This beam carries the lower deck and the front sensor of a small tracked robot built from a kit. Measured from its front end, it rests on a cross member from 108 to 132 mm and is bolted to it by four M4 bolts, 8 mm either side of the centreline at 112 and 128 mm. The deck lies on top, with M4 screws at 24 mm, again 8 mm either side. A sensor plate closes the front end, held by two M4 screws 16 mm apart that reach 6 mm in. A leaning hand puts 100 N down at 64 mm, and a collision pushes the sensor back with 40 N, 60 mm above the beam's axis. Learners also fix their own parts to it with M4 screws on an 8 mm grid. It is used indoors, and 20,000 are needed a year.

The hand is the worse load: 100 N x 48 mm to the front bolts is 4.8 N m, against 2.4 N m from the collision. An extruded 24 x 8 mm section in 6063-T6 takes it with 35 MPa through the bolt holes, where its modulus is about 137 mm³.

Extrusion also gives two 3.3 mm ports along the whole length, 16 mm apart. Tapped M4 for 10 mm at the ends, they take the sensor plate's screws directly. The first cross holes start 5.85 mm in, so nearly all of the screws' 6 mm sits in full thread.

Two rows of 4.3 mm holes at 16 mm pitch serve the learner's parts. The bolts at 112 and 128 mm miss those columns, so four extra holes are drilled, with 3.7 mm of metal left between neighbours. A slot 3.3 mm wide and 5 mm deep runs along the top. The beam is 136 mm long, 4 mm past the cross member, and is anodised blue.

CAD program (CadQuery, mm):

```python
"""Nose beam. The origin is at its centre: the front end is at x = -68, and the top faces +z."""

import cadquery as cq

GRID = 8
HOLE = 4.3
M4 = 4
PITCH = 2 * GRID
BEAM_W, BEAM_T, BEAM_R = 24, 8, 0.5
SLOT_W, SLOT_DEPTH = 3.3, 5
PORT_D, END_THREAD = 3.3, 10  # screw ports along each beam, tapped M4 at both ends
NOSE_L = 136
NOSE_BOLTS = [(x, y) for x in (44, 60) for y in (-GRID, GRID)]  # four bolts hold the nose beam on the cross beam


def beam_holes(length):
    return [(x, y) for x in range(GRID - length // 2, length // 2, PITCH) for y in (-GRID, GRID)]


def beam_body(length):
    slot = cq.Workplane("XY", origin=(0, 0, BEAM_T / 2)).box(length, SLOT_W, 2 * SLOT_DEPTH)
    return (
        cq.Workplane("XY")
        .box(length, BEAM_W, BEAM_T)
        .cut(slot)
        .edges("|X")
        .fillet(BEAM_R)
        .faces(">X")
        .workplane(origin=(0, 0, 0))
        .rarray(PITCH, 1, 2, 1)
        .hole(PORT_D)
    )


length = NOSE_L
more_holes = NOSE_BOLTS

part = (
    beam_body(length)
    .faces(">Z")
    .workplane(origin=(0, 0, 0))
    .pushPoints(beam_holes(length) + more_holes)
    .hole(HOLE)
)
for end in (">X", "<X"):
    part = (
        part.faces(end)
        .workplane(origin=(0, 0, 0))
        .rarray(PITCH, 1, 2, 1)
        .hole(M4, END_THREAD)
    )

result = part
```
